- Job: close one end of a small air cylinder. Each cylinder has two, so 4,000 are needed a year.
- Datum: the cylinder's middle, measured along its axis.
- Seat: 16.5 mm across, from 39.4 to 44.4 mm, then a 15° cone that opens to 17.2 mm at 45.7 mm.
- Retention: a DIN 472 circlip for a 17 mm hole, in a groove that starts at 45.7 mm. The mouth outside it is 17 mm.
- Air enters through a 1.5 mm hole in the seat's wall, between 39.55 and 41.05 mm. It must stay open.
- The piston's face comes as far as 39.5 mm.
- Pressure: 7 bar at most, from inside.
- When there is no pressure, a push from outside must not drive the cover inward over the air hole.
- 5 to 60 °C, filtered air, greased seals.

Between the air hole and the circlip there is 4.65 mm, so the cover is 4.6 mm long. The load is small: 0.7 MPa on 214 mm² is 150 N, pressed onto the circlip. A solid acetal disc carries that. It is turned from rod, parted off and faced where the circlip bears.

The body is 16.4 mm across, an easy fit in the seat. At the outer end it widens by a 15° cone to a rim of 16.9 mm, which still passes the 17 mm mouth. If someone pushes the cover, this cone meets the seat's cone after about 0.16 mm and stops it, with the air hole practically clear.

A 14 x 1.5 O-ring sits in a groove 14 mm across and 2 mm wide. The gap is 1.25 mm, so the ring is squeezed by 17%, which suits a seal that doesn't move. The inner edge has a 0.3 mm chamfer.

The part in CadQuery (millimetres):

```python
"""End cover. Its outer face is at z = 0; its inner one stops short of the air holes."""

import math
import cadquery as cq

END_BREAK = 0.3  # chamfer on the inner edge
CLIP_D = 17
SEAT_D = 16.5
LEAD_IN = 15
COVER_D, COVER_L, COVER_RIM_D, COVER_RIM_L = SEAT_D - 0.1, 4.6, CLIP_D - 0.1, 0.4  # the rim's cone stops it in the seat's
COVER_RING, COVER_GROOVE_W, COVER_LAND = (14, 1.5), 2, 1.7  # O-ring bore and cord, squeezed 17%


def tan(degrees):
    return math.tan(math.radians(degrees))


def cone_length(wide, narrow, angle):
    return (wide - narrow) / 2 / tan(angle)


def ring_groove(bore, outer, width):
    return cq.Workplane("XY").circle(outer / 2).circle(bore / 2).extrude(-width)


cover = (
    cq.Workplane("XZ")
    .polyline([
        (0, 0),
        (COVER_RIM_D / 2, 0),
        (COVER_RIM_D / 2, -COVER_RIM_L),
        (COVER_D / 2, -COVER_RIM_L - cone_length(COVER_RIM_D, COVER_D, LEAD_IN)),
        (COVER_D / 2, -COVER_L),
        (0, -COVER_L),
    ])
    .close()
    .revolve(360, (0, 0, 0), (0, 1, 0))
    .faces("<Z")
    .edges()
    .chamfer(END_BREAK)
    .cut(ring_groove(COVER_RING[0], SEAT_D, COVER_GROOVE_W).translate((0, 0, -COVER_LAND)))
)

result = cover
```
